An optical read head travels with a carriage and reads a scale on the axis's side wall. It hangs from the carriage's side by this part. Positions: x from the carriage's middle, z above the axis's underside, distances outward from the carriage's side.

- Carriage: M3 threads, 7 mm deep, at x −24 and 11.5, z 54.
- Read head: 45 g, top face at z 46.5, with M3 threads 6 mm deep at x ±19.5, nominally 4.8 mm out. It must be adjustable by 1 mm toward and away from the scale.
- Two leads come straight out of the carriage: 6.5 mm thick at x −1, z 52.5, and 2.8 mm thick at x −8, z 51.5. The part must come off without unplugging them.
- Other fittings begin at x −31.5 and x 27, and above z 62.
- Acceleration up to 150 m/s², so about 7 N from the head.
- 900 a year.

The head's gap must stay as set, so I want a stiff block rather than bent sheet. It is sawn from 6061-T6 flat bar, 54 × 10 × 12 mm, then slotted, notched, drilled and anodised.

The underside lies at z 46.5 and sets the head's height. Screws from above pass through slots 3.4 mm wide with 2.4 mm between end centres, which gives ±1.2 mm of adjustment. There are two further slots at x −8 and 6.

The leads are in the way of a plain bar. Two notches, 7.5 and 3.4 mm wide, are open at the bottom, so the bracket lowers over the leads and lifts off again. Above the larger notch 2.25 mm of metal remains, which keeps the bar in one piece.

The cross holes for the carriage screws miss the outer slots by at least 1.1 mm.

The model, in FreeCAD:

```python
"""Head bracket. Its origin is the lower edge of its back, at the middle of the carriage."""

import FreeCAD as App
import Part
from FreeCAD import Vector

CLEARANCE = {2.5: 2.9, 3: 3.4, 4: 4.5, 5: 5.5}
HEAD_TOP = 46.5
HEAD_SCREW_X = 19.5
BRACKET_X, BRACKET_T, BRACKET_H = (-31, 23), 10, 12
BRACKET_SCREWS_X, BRACKET_SCREW_Z = (-24, 11.5), 54
HEAD_SLOT_OUT, HEAD_SLOT_W, HEAD_SLOT_PLAY = 4.8, 3.4, 2.4
HEAD_SLOTS_X = (-HEAD_SCREW_X, -8, 6, HEAD_SCREW_X)
LEAD_X, LEAD_Z = -1, 52.5
HALL_X = -8
HALL_Z = 51.5
LEAD_WAYS = [(LEAD_X, LEAD_Z, 7.5), (HALL_X, HALL_Z, 3.4)]  # open below, so that the head bracket lifts off the leads


def slot(a, b, width, depth):
    """A slot with its end centres at a and b, extruded along the vector depth."""
    out = (b - a).normalize() * (width / 2)
    side = out.cross(depth).normalize() * (width / 2)
    edges = [
        Part.LineSegment(a + side, b + side).toShape(),
        Part.Arc(b + side, b + out, b - side).toShape(),
        Part.LineSegment(b - side, a - side).toShape(),
        Part.Arc(a - side, a - out, a + side).toShape(),
    ]
    return Part.Face(Part.Wire(edges)).extrude(depth)


part = Part.makeBox(BRACKET_X[1] - BRACKET_X[0], BRACKET_T, BRACKET_H, Vector(BRACKET_X[0], -BRACKET_T, 0))

for x in HEAD_SLOTS_X:
    part = part.cut(slot(
        Vector(x, -HEAD_SLOT_OUT - HEAD_SLOT_PLAY / 2, 0),
        Vector(x, -HEAD_SLOT_OUT + HEAD_SLOT_PLAY / 2, 0),
        HEAD_SLOT_W,
        Vector(0, 0, BRACKET_H),
    ))

for x, z, width in LEAD_WAYS:
    part = part.cut(slot(
        Vector(x, 0, HEAD_TOP - z),
        Vector(x, 0, z - HEAD_TOP),
        width,
        Vector(0, -BRACKET_T, 0),
    ))

for x in BRACKET_SCREWS_X:
    part = part.cut(Part.makeCylinder(
        CLEARANCE[3] / 2, BRACKET_T, Vector(x, 0, BRACKET_SCREW_Z - HEAD_TOP), Vector(0, -1, 0)
    ))

result = part.removeSplitter()
Part.show(result)
```
